This arm carries one rotor of a 249 g folding drone and swings 118° about an upright 2.5 mm pin. Datum: pin axis, and the lower lug's top face as z = 0, in mm.

- A fixed plate lies at z = 8, 1.5 thick. Its stop gap spans 194° between radii 2.7 and 5.
- The lower lug, and the shell's hood from z = 8 up, reach 6.3 from the pin axis on the arm's side. From z = 12.3 up, the hood also covers the root of the folded arm.
- A detent cam, 7.6 across with two 1.7 keyways, must slide 1 mm in the arm without turning. Its 6.1 mm spring needs a seat at z = 6.9 and pushes with 17 to 27 N.
- Rotor axis 57.2 out, motor seat at z = 1.5: 8 mm pilot, two M1.6 x 3 screws from below on an 11.5 circle, bell 21.8 across from 2.6 above the seat.
- A leg closes the underside at z = -3, with two screws at the rotor and one from the side, 16 from the pin.
- Motor wires (1.4 mm loom) and a 0.8 mm aerial lead run inside.
- Thrust 1.1 N, torque 13 mN m. 50,000 yearly.

Stiffness for little weight points to a deep, hollow beam. The arm is an inverted channel, 7.8 wide and 15 high with 0.9 mm walls, injection moulded in PA6-GF30. It is open below, so the wires lay in and the mould draws straight, but for a side core that forms the side screw's hole and dimple. The leg then closes it.

The 9.6 mm knuckle holds the cam and spring in a pocket from below, with two ribs for the cam's keyways. Above the cam, a 2.58 mm bore runs on the pin for about 5 mm. Thrust makes 1.1 × 57 = 63 N mm, or some 12 N at each end of that bore.

A lug on the knuckle spans 76° of the plate's 194° gap, which leaves the 118° swing. A notch beside the knuckle lets the wires out.

The motor sits on a 1 mm floor in a 23.5 mm pod, so its screws keep 2 mm of thread. The pod's rim ends 0.6 mm below the bell, except toward the arm, where it rises round the bell with 0.4 mm to spare. Three dowels locate the leg.

CAD program (CadQuery, mm):

```python
"""Front right arm. The rotor axis is x = y = 0, the pin axis stands at x = -57.2, and z = 0 is the joint with the leg, 3 below the lower lug's top face."""

from math import atan2, cos, degrees, hypot, radians, sin, tan
import cadquery as cq

WALL = 0.95
THIN = 0.9  # filled nylon
DRAFT, SHUT_OFF = 0.8, 3  # of walls, and of edges along which the mould shuts on itself
PLAY = 0.1
LEAD_IN = 0.2
SIDES = (1, -1)  # right, left
SCREW_PILOT = 1.1
SCREW_CLEAR = 1.6
SCREW_BOSS = 3.2
MOTOR_CLEAR = 1.8
FRONT_MOTOR = (75, 0)
FRONT_SPLIT = 40
SEAM = 43
ARM_W, ARM_H, ARM_EDGE = 7.8, 15, 1.6
POD_D, POD_H, POD_SEAT = 23.5, 6.5, 4.5
POD_WEB = POD_SEAT - 1
POD_LINE, POD_STEP = 3, 0.12  # a fine step round the pod
COLLAR_D, COLLAR_OFF, COLLAR_SLOPE = 20, 3.2, 35  # the pod's rim flares and rises toward the arm
POD_DOWELS, DOWEL_D, DOWEL_H = (10, 125, 260), 2, 1  # they locate the leg's bowl
RAMP = 16  # the arm's top falls to the pod from here
BOWL_R = 10
BOWL_H = 4.3
LEG_SCREWS = [(4.6, -4.4), (-4.6, -4.4)]
POD_SCREW_Z = -2.8
ROOT_SCREW, DIMPLE_D, DIMPLE = (16, 7), 5.4, 0.7  # from the hinge, and above the joint with the leg
ROOT_PAD = THIN + DIMPLE - ARM_W / 2
FRONT_HINGE = (29, 34)
PLATE_Z, PLATE_T, PLATE_R, PLATE_EYE = 51, 1.5, 5, 2.7
KNUCKLE_D, ARM_ROOT, NECK_ROOF = 9.6, 7, 2.5
PIN_HOLE = 2.58
CAM_D = 7.6
CAM_T = 1.2
CAM_KEY = 1.6
CAM_ROOM = 6.9
CAM_REST = 0.2
CAM_LIFT = 1
SPRING_D = 6.1
SPRING_WIRE = 0.8
STOP_ARC = 76
BASE_PILOT = (8, 0.8)
BASE_PCD = 11.5
LEAD_R = 5.5
BELL_D = 21.8
FRONT_REACH = hypot(FRONT_MOTOR[0] - FRONT_HINGE[0], FRONT_MOTOR[1] - FRONT_HINGE[1])
ROOT_FACE = ROOT_SCREW[1] * tan(radians(DRAFT)) - ARM_W / 2
KNUCKLE_FACES = (SEAM + PLAY - FRONT_SPLIT, PLATE_Z - PLAY - FRONT_SPLIT)


def slope(angle):
    return tan(radians(angle))


def oblong(x0, x1, y0, y1):
    return [(x0, y0), (x1, y0), (x1, y1), (x0, y1)]


def across(*corners):
    """A prism through the arm's whole width, from its (x, z) outline."""
    return cq.Workplane("XZ").polyline(corners).close().extrude(ARM_W, both=True)


def flare(corners, start, end, draft=DRAFT):
    """An upright prism that widens toward its top, from its (x, y) outline."""
    foot = cq.Wire.makePolygon([cq.Vector(x, y, start) for x, y in corners], close=True)
    head = foot.offset2D((end - start) * slope(draft), "intersection")[0]
    return cq.Workplane(obj=cq.Solid.makeLoft([foot, head.translate(cq.Vector(0, 0, end - start))]))


def post(d, points, start, end, draft=DRAFT):
    """Round bosses that narrow toward their end."""
    length = abs(end - start)
    way = cq.Vector(0, 0, 1 if end > start else -1)
    tip = d / 2 - length * slope(draft)
    solids = [cq.Solid.makeCone(d / 2, tip, length, cq.Vector(x, y, start), way) for x, y in points]
    return cq.Workplane(obj=cq.Compound.makeCompound(solids))


def bores(d, points, start, end):
    """Straight round holes, as a tool."""
    return cq.Workplane("XY", origin=(0, 0, start)).pushPoints(points).circle(d / 2).extrude(end - start)


def beam(length, wall=0.0):
    """The arm's channel from the pod back over length, or with a wall the room in it."""
    half, low, top = ARM_W / 2 - wall, -wall, ARM_H - wall
    foot, head = half - low * slope(DRAFT), half - top * slope(DRAFT)
    section = (
        cq.Workplane("YZ")
        .polyline([(foot, low), (head, top), (-head, top), (-foot, low)])
        .close()
        .extrude(-length)
        .edges("|X and >Z")
        .fillet(ARM_EDGE - wall)
    )
    rim, bevel = POD_D / 2 - 0.4, 1.15 * wall
    if wall:
        nose = [(-POD_D / 2 + 3, -1), (-POD_D / 2 + 3, POD_WEB), (-rim - bevel, POD_WEB)]
    else:
        nose = [(-rim + 1, -1), (-rim + 1, POD_H)]
    side = across((-length, -1), *nose, (-rim - bevel, POD_H), (-RAMP - bevel - 0.5, ARM_H + 1), (-length, ARM_H + 1))
    return section.intersect(side)


def motor_screws():
    return [(0, way * BASE_PCD / 2) for way in SIDES]


def pod_body():
    """The motor's pod, with a fine step round it and a collar that sweeps up to the arm."""
    above = (
        cq.Workplane("XY")
        .box(2 * COLLAR_D, 2 * COLLAR_D, COLLAR_D, centered=(True, True, False))
        .rotate((0, 0, 0), (0, 1, 0), COLLAR_SLOPE)
        .translate((-COLLAR_D / 3, 0, POD_H))
    )
    return (
        post(COLLAR_D, [(-COLLAR_OFF, 0)], 0, ARM_H)
        .cut(above)
        .cut(post(BELL_D + 0.8, [(0, 0)], POD_H, ARM_H, -DRAFT))
        .union(post(POD_D, [(0, 0)], 0, POD_LINE))
        .union(post(POD_D - 2 * POD_STEP, [(0, 0)], 0, POD_H))
    )


def finish_pod(arm, screws):
    """Hollows the pod from both sides, and gives it the motor's seat and the leg's bosses and dowels."""
    dowel_r = POD_D / 2 - 1.4
    dowels = [(dowel_r * cos(radians(angle)), dowel_r * sin(radians(angle))) for angle in POD_DOWELS]
    bowl_room = post(POD_D - 2.2 * WALL - PLAY, [(0, 0)], 0, -BOWL_H, degrees(atan2(POD_D / 2 - BOWL_R, BOWL_H)))
    lead_slot = (
        cq.Workplane("XY", origin=(-(LEAD_R + 1.4) / 2, 0, POD_WEB))
        .rect(LEAD_R + 1.4, 2.6)
        .extrude(POD_SEAT - POD_WEB)
        .edges("|Z")
        .fillet(1.2)
    )
    return (
        arm.cut(post(POD_D - 2 * (THIN + POD_STEP) - 0.2, [(0, 0)], POD_H + 0.01, POD_SEAT))
        .cut(post(POD_D - 2 * THIN, [(0, 0)], 0, POD_WEB))
        .union(post(DOWEL_D, dowels, 0, POD_WEB, -DRAFT))
        .union(bowl_room.intersect(post(DOWEL_D, dowels, 0, -DOWEL_H)))
        .union(post(SCREW_BOSS, screws, POD_WEB, POD_SCREW_Z))
        .cut(bores(SCREW_PILOT, screws, POD_SCREW_Z, POD_SCREW_Z + 4.6))
        .cut(bores(BASE_PILOT[0] + PLAY, [(0, 0)], POD_WEB, POD_SEAT))
        .cut(bores(MOTOR_CLEAR, motor_screws(), POD_WEB, POD_SEAT))
        .cut(lead_slot)
    )


def cam_pocket():
    """Room for cam and spring above the face that the cam runs on, round a sleeve for the pin and between the two radial keys that the cam slides on."""
    sleeve = CAM_REST + CAM_T + CAM_LIFT + 0.2
    key = flare(oblong(-CAM_KEY / 2, CAM_KEY / 2, SPRING_D / 2 + 0.15, CAM_D / 2 + 0.3), PLAY, CAM_ROOM, 0.6)
    return (
        post(CAM_D + 2 * PLAY, [(0, 0)], 0, CAM_ROOM, 0.6)
        .cut(key)
        .cut(key.rotate((0, 0, 0), (0, 0, 1), 180))
        .cut(post(SPRING_D - 2 * SPRING_WIRE - PLAY, [(0, 0)], CAM_ROOM, sleeve, 0.6))
        .union(bores(PIN_HOLE, [(0, 0)], 0, 2 * CAM_ROOM))
        .union(post(PIN_HOLE + 2 * LEAD_IN, [(0, 0)], sleeve, sleeve + 2 * LEAD_IN, 45))
    )


def wire_way():
    """The notch beside the front knuckle by which the wires leave the arm."""
    near, far, roof = 5.2 - FRONT_REACH, ARM_ROOT + 0.4 - FRONT_REACH, KNUCKLE_FACES[1] - NECK_ROOF
    lean = (roof + 1) * slope(SHUT_OFF)
    corners = [(near - lean, -1), (far + lean, -1), (far, roof), (near, roof)]
    return cq.Workplane("XZ").polyline(corners).close().extrude(ARM_W)


def under_knuckle():
    """The step in the front arm's root that takes the frame's lower lug."""
    root, low = ARM_ROOT - FRONT_REACH, KNUCKLE_FACES[0]
    return across((root - ARM_ROOT, low), (root, low), (root + (low + 1) * slope(SHUT_OFF), -1), (root - ARM_ROOT, -1))


def make_right_front_arm():
    hinge, root, (low, high) = -FRONT_REACH, ARM_ROOT - FRONT_REACH, KNUCKLE_FACES
    screw_x, screw_z = hinge + ROOT_SCREW[0], ROOT_SCREW[1]
    room = (
        beam(FRONT_REACH - KNUCKLE_D / 2, THIN)
        .cut(across((hinge, high - NECK_ROOF), (root + 1.4, high - NECK_ROOF), (root + 1.6, ARM_H), (hinge, ARM_H)))
        .cut(flare(oblong(hinge, hinge + KNUCKLE_D / 2, -ARM_W, ARM_W), low - 1, ARM_H))
        .cut(flare(oblong(screw_x - 3, screw_x + 3, -ARM_W, ROOT_PAD), -1, ARM_H))  # pad behind the dimple
        .cut(flare([(hinge, 1.6), (root + 2, 1.6), (root + 10, ARM_W / 2), (hinge, ARM_W / 2)], -1, ARM_H))  # the neck's thick wall
    )
    arm = (
        beam(FRONT_REACH)
        .cut(across((hinge, high), (root, high), (root + PLAY, ARM_H - 1), (root + 1.2, ARM_H + 0.1), (hinge, ARM_H + 0.1)))
        .cut(under_knuckle())
        .union(post(KNUCKLE_D, [(hinge, 0)], low, high, 0.6))
        .union(pod_body())
        .cut(room)
    )
    arm = finish_pod(arm, LEG_SCREWS)
    stop = (
        cq.Workplane("XZ")
        .polyline(oblong(PLATE_EYE + 0.25, PLATE_R, high, high + PLAY + PLATE_T))
        .close()
        .revolve(STOP_ARC, (0, 0), (0, 1))
        .rotate((0, 0, 0), (0, 0, 1), -STOP_ARC / 2)
        .translate((hinge, 0, 0))
    )
    dimple = (
        post(DIMPLE_D + 0.5, [(0, 0)], -0.2, DIMPLE, 55)
        .rotate((0, 0, 0), (1, 0, 0), -90)
        .translate((screw_x, ROOT_FACE, screw_z))
    )
    screw_hole = cq.Workplane("XZ").center(screw_x, screw_z).circle(SCREW_CLEAR / 2).extrude(-ROOT_FACE)
    return (
        arm.cut(cam_pocket().translate((hinge, 0, low - PLAY)))
        .union(stop)
        .cut(wire_way())
        .cut(dimple)
        .cut(screw_hole)
    )


result = make_right_front_arm()
```
